A 75 kg spraying drone stands on two of these, one on each side; each is two legs and the skid that joins them. Datum: ground level under the drone's middle; x to the side, y along the skid, z up.

- Leg sockets: 25 mm tube ends at (181, ±200, 456), held over their last 55 mm. The axes lead to (350, ±483, 27.5). A 4.2 mm tapping screw enters from the outboard side, 40 mm from each end.
- Skid: along y at x = 350, z = 27.5. Foam sleeves 215 mm long are centred at y = ±217 and slide on over the ends.
- Brace clamps: round each leg at z = 284, located by a 2.9 mm tapping screw 32 mm further up the leg, on the side toward the middle of the skid.
- Landing at 3 g, shared by four legs.
- Wet crops and chemicals; 500 a year.

Sleeves and clamps must slide on over the ends, so legs and skid are one round tube of constant size, with no welds or fittings. It has two bends and is about 1.84 m long.

A 3 g landing puts 75 × 9.81 × 3 / 4 = 552 N on a leg. From the sleeve's middle to the outermost point of the bend is 211 mm: 116 N m, if the rest of the skid gives no help. A 25 mm tube with a 1.5 mm wall has 614 mm³, so the stress is about 190 MPa. 6061-T6 yields at about 240.

Each corner turns by some 121 degrees on a 70 mm radius. That is tight for hard tube, so it is bent soft and hardened afterwards. The radius leaves 716 mm of straight skid, and the sleeves end about 33 mm short of the bends.

The four screw holes are drilled after bending, so that they face the right way. Anodising protects the tube.

CAD program (CadQuery, mm):

```python
"""Leg frame."""

import math
import cadquery as cq

SIDES = (1, -1)
PILOT = {2.2: 1.7, 2.9: 2.3, 4.2: 3.3}
TRACK, SKID_Z, SKID_CORNER, LEG_OUT, LEG_FORE = 700, 27.5, 483, 21.5, 33.4
LEG_D = 25
LEG_T = 1.5
LEG_BEND = 70
LEG_TOP = 456
LEG_SCREW = 40
BRACE_Z = 284
LEG_PIN = 32


def slope(degrees):
    return math.tan(math.radians(degrees))


def leg_point(z):
    """The middle of the leg on the -y side, at a height."""
    return cq.Vector(TRACK / 2 - (z - SKID_Z) * slope(LEG_OUT), -SKID_CORNER + (z - SKID_Z) * slope(LEG_FORE), z)


LEG_UP = (leg_point(LEG_TOP) - leg_point(SKID_Z)).normalized()
LEG_SIDE = cq.Vector(0, 1, 0).cross(LEG_UP).normalized()
LEG_END = cq.Plane(origin=leg_point(LEG_TOP), xDir=LEG_SIDE, normal=LEG_UP)
CLAMP_PIN = cq.Plane(origin=leg_point(BRACE_Z) + LEG_UP * LEG_PIN, xDir=LEG_SIDE, normal=LEG_UP.cross(LEG_SIDE))


def leg_holes():
    """(at, way, size): for the sockets' screws and the brace clamps'."""
    holes = ((leg_point(LEG_TOP) - LEG_UP * LEG_SCREW, LEG_SIDE, PILOT[4.2]), (CLAMP_PIN.origin, CLAMP_PIN.zDir, PILOT[2.9]))
    flip = lambda v, s: cq.Vector(v.x, s * v.y, v.z)
    return [(flip(at + out * (LEG_D / 2), s), flip(out * -1, s), d) for at, out, d in holes for s in SIDES]


top, corner = leg_point(LEG_TOP), leg_point(SKID_Z)
back = lambda p: cq.Vector(p.x, -p.y, p.z)
path = cq.Wire.makePolygon([top, corner, back(corner), back(top)]).fillet(LEG_BEND)
leg = (
    cq.Workplane(LEG_END)
    .circle(LEG_D / 2)
    .circle(LEG_D / 2 - LEG_T)
    .sweep(cq.Workplane(obj=path))
)
for at, way, d in leg_holes():
    leg = leg.cut(cq.Workplane(obj=cq.Solid.makeCylinder(d / 2, LEG_T + 1, at, way)))

result = leg
```
